Customers drain the oil from our vacuum pump every 500 to 2,000 hours, through the side of its iron body. Design the screw that closes this outlet. The hole is tapped M16 x 1.5, 21 mm deep from a flat face, and the vertical oil way it opens into begins 35 mm behind that face. A copper washer, 16 x 22 mm and 1.5 mm thick, seals the joint. The plug holds back only 2 L of oil at up to 80 °C, but it must survive many openings with an ordinary spanner. We need 1,000 a year.

Frequent opening calls for a full thread and a proper spanner hexagon. The shank is 19 mm long under the collar. With the washer in place it enters 17.5 mm, short of the 21 mm thread's end and of the oil way, so the plug tightens on its washer and never on the bottom of the hole.

A 22 mm collar, 3 mm thick, covers the copper washer to its edge. Directly under it the shank is relieved to 13.8 mm for 3 mm, so that no unfinished thread keeps the collar from seating. The hexagon is 14 mm across flats and stands 6 mm above the collar. Its corners stay inside the collar's edge.

It is turned from free-cutting steel bar, which suits a small threaded part with so little load, and the flats are milled. Paint protects the outside.

The model, in OpenSCAD:

```openscad
// Drain plug.

$fn = 96;

DRAIN_THREAD = 16;
PLUG_COLLAR_T = 3;
PLUG_RELIEF = 3;
FINE_RELIEF_DEPTH = 1.1;
PLUG_COLLAR_FILLET = 1;

// A hexagon with its corners chamfered at both ends.
module hexagon(flats, z0, z1) {
    corner = flats / sqrt(3);
    edge = 0.06 * flats;
    intersection() {
        translate([0, 0, z0])
            cylinder(r = corner, h = z1 - z0, $fn = 6);
        rotate_extrude()
            polygon([
                [0, z0],
                [flats / 2 - 0.05, z0],
                [corner + 0.05, z0 + edge],
                [corner + 0.05, z1 - edge],
                [flats / 2 - 0.05, z1],
                [0, z1]
            ]);
    }
}

// A fine-threaded plug with a sealing collar; z = 0 lies on its washer.
module plug(thread, length, collar_d, flats, head) {
    r = thread / 2;
    neck = thread / 2 - FINE_RELIEF_DEPTH;
    fillet_r = PLUG_COLLAR_FILLET;
    rotate_extrude()
        polygon([
            [0, -length],
            [r - 1, -length],
            [r, 1 - length],
            [r, -PLUG_RELIEF],
            [neck, -PLUG_RELIEF],
            [neck, 0],
            [collar_d / 2, 0],
            for (i = [0 : 24])
                let (a = i * 90 / 24)
                [collar_d / 2 - fillet_r + fillet_r * cos(a),
                 PLUG_COLLAR_T - fillet_r + fillet_r * sin(a)],
            [0, PLUG_COLLAR_T]
        ]);
    hexagon(flats, PLUG_COLLAR_T / 2, PLUG_COLLAR_T + head);
}

plug(thread = DRAIN_THREAD, length = 19, collar_d = 22, flats = 14, head = 6);
```
